- Holds the rear end of a gear pin in the nylon deck of a small servo, and is that gear's thrust face.
- Datum: the motor's front face under the deck, z = 0. The deck reaches to z = 1.5. The thrust face belongs at z = 3.3.
- Pin: hardened steel, 1.5 mm h6. It stands on the datum and must stay fixed.
- A wheel 12.9 mm across turns close by at z = 1.9 to 2.9, with its axis 7.65 mm from the pin.
- Side load from the pin at stall: about 95 N. Keep the mean pressure in the nylon under 30 MPa.
- 30,000 a year, in grease.

The bare pin would press on the deck with 95 / (1.5 × 1.5) = 42 MPa. A bush 3.6 mm across, which bears over 1.3 mm between the chamfers, brings that down to 95 / (3.6 × 1.3) = 20 MPa.

That diameter can't continue upwards. The nearby wheel's teeth pass 7.65 − 6.45 = 1.20 mm from the pin's axis. Above the deck the bush therefore steps down to a 2.1 mm neck, which clears the teeth by 0.15 mm and ends in the thrust face.

The neck's wall is only 0.3 mm, so it is metal. Brass C360 turns cleanly at that thickness. The bore is 1.48 mm, reamed to H7. A bore of 1.49 mm wouldn't surely keep the pin fixed: an h6 pin may measure 1.494 mm and the reamed bore 1.500 mm, which is 0.006 mm loose. At 1.48 mm the fit is 0.004 to 0.020 mm tight. At most the neck then stretches by 0.02 / 1.48 = 1.4%, which the brass bears, and swells by 0.007 mm towards the teeth. A small chamfer at the foot guides the bush into the deck.

The model, in build123d:

```python
"""Deck bush. The motor's front face, the brief's z = 0, is at z = 5 here."""

from build123d import *

MOTOR_FACE = 5
DECK = 6.5
END_PLAY = 0.1
PINION_2_Z = (8.4, 12.8)
PRESS = 0.02  # the bore is reamed H7, for an h6 pin
EDGE = 0.1
PIN_D = (1.2, 1.5, 2)
DECK_BUSH_D, DECK_BUSH_NECK, DECK_BUSH_Z = 3.6, 2.1, (MOTOR_FACE, DECK, PINION_2_Z[0] - END_PLAY)  # the neck passes the nearby wheel
DECK_BUSH_BORE = PIN_D[1] - PRESS


def turned(*profile):
    """A lathe blank from (diameter, z) corners, revolved about Z."""
    with BuildPart() as blank:
        with BuildSketch(Plane.XZ):
            Polygon(*[(d / 2, z) for d, z in profile], align=None)
        revolve(axis=Axis.Z)
    return blank.part


def bush(bore, *outside):
    """A bush from the (diameter, z) corners of its outside, going up."""
    (_, start), (_, end) = outside[0], outside[-1]
    return turned((bore, start), *outside, (bore, end))


start, shoulder, end = DECK_BUSH_Z

result = bush(DECK_BUSH_BORE, (DECK_BUSH_D - 2 * EDGE, start), (DECK_BUSH_D, start + EDGE), (DECK_BUSH_D, shoulder), (DECK_BUSH_NECK, shoulder), (DECK_BUSH_NECK, end))
```
